Cover for the moving head of a microscope. Datum: the optical axis and the base slab, with the head at the top of its 100 mm travel; y runs backward, in mm.

- Inside, a shelf 218 wide has M4 threads in its side edges at y = 20 and 170, z = 458.
- A cap closes the top. It is 217.4 wide, with a front bowed from y = -44 at the sides to y = -92 in the middle, and M4 threads at y = 20 and 170, z = 670.
- The head's carriage, 200 wide, ends at y = 233.
- The foremost lens rises to z = 428 at y = -70 and must stay in view and in reach.
- At the bottom of its travel the head dips between two plates 232.8 apart. Against the inside of each plate stands a rib, from y = 45 to 55. It slopes down inward from z = 280, and is still 277 high 4.4 mm from the plate.
- It carries the cap and its own weight, and must come off without disturbing the optics.
- 25 a year.

To come off without touching the optics, the shell must slide forward. So it is a U in plan, open at the back, top and bottom, with walls 3 mm thick. Outside it is 224 mm wide, which leaves 4.4 mm to the plates on each side. The ribs set the height of its rear lower edge, z = 385: at the bottom of the travel the edge stands at z = 285 and clears them by about 8 mm. With the edge at z = 353 the shell would strike them: it would come down to z = 260 at y = 55, 17 mm below their tops. The liner inside it would strike them too, so its designer is asked to raise its rear lower edge from z = 353 to 385 as well.

Its nose follows the cap's bow with 0.3 mm of play. The lower edge runs at z = 385 behind and climbs to 490 at the nose. Above the foremost lens it stands about 40 mm clear, so lenses can be seen and unscrewed. The upper edge falls toward the nose as well.

Eight 4.5 mm holes take M4 screws: four into the shelf, four into the cap.

To mould a bowed wall with slanted edges would take a large mould, which 25 a year cannot justify. The wall curves one way only, so it could also be bent from aluminium sheet, but its bow would then have to be rolled to match the cap's. Sintered PA12 needs neither, and paint covers its grain.

The part in CadQuery (millimetres):

```python
"""Head shell."""

import math
import cadquery as cq

CLEAR = {2: 2.4, 2.5: 2.9, 3: 3.4, 4: 4.5, 5: 5.5, 6: 6.6, 8: 9}
SHELF_Z, SHELF_THICK = 452, 12
CAP_SCREW_Z = 670

# head shell
half, nose, cheek, back = 112, -95, -45, 232
wall, corner = 3, 6
top, top_nose = 696, 631
low_nose, low_cheek, low = 490, 446, 385
screws = (20, 170)

bow = cheek - nose


def head_plan(inset):
    """The head seen from above, at full height: flat cheeks and a bowed nose."""
    x = half - inset
    radius = (half ** 2 + bow ** 2) / (2 * bow)
    y = nose + radius - math.sqrt((radius - inset) ** 2 - x ** 2)
    return (
        cq.Workplane("XY", origin=(0, 0, low))
        .moveTo(-x, y)
        .threePointArc((0, nose + inset), (x, y))
        .lineTo(x, back)
        .lineTo(-x, back)
        .close()
        .extrude(top - low)
        .edges("|Z")
        .edges("<Y")
        .fillet(max(corner - inset, 1))
    )


def shell_side():
    """The shell seen from the side, as (y, z)."""
    fall, rise = (low_nose - low_cheek) / bow, (top - top_nose) / bow
    knee = cheek + (low_cheek - low) / fall
    return (
        cq.Workplane("YZ", origin=(-half, 0, 0))
        .polyline([
            (nose - 5, low_nose + 5 * fall),
            (knee, low),
            (back + 5, low),
            (back + 5, top),
            (cheek, top),
            (nose - 5, top_nose - 5 * rise),
        ])
        .close()
        .extrude(2 * half)
        .edges("|X")
        .edges(cq.selectors.NearestToPointSelector((0, knee, low)))
        .fillet(60)
    )


screw_holes = (
    cq.Workplane("YZ", origin=(-half - 1, 0, 0))
    .pushPoints([(y, z) for z in (SHELF_Z + SHELF_THICK / 2, CAP_SCREW_Z) for y in screws])
    .circle(CLEAR[4] / 2)
    .extrude(2 * half + 2)
)

result = head_plan(0).cut(head_plan(wall)).intersect(shell_side()).cut(screw_holes)
```
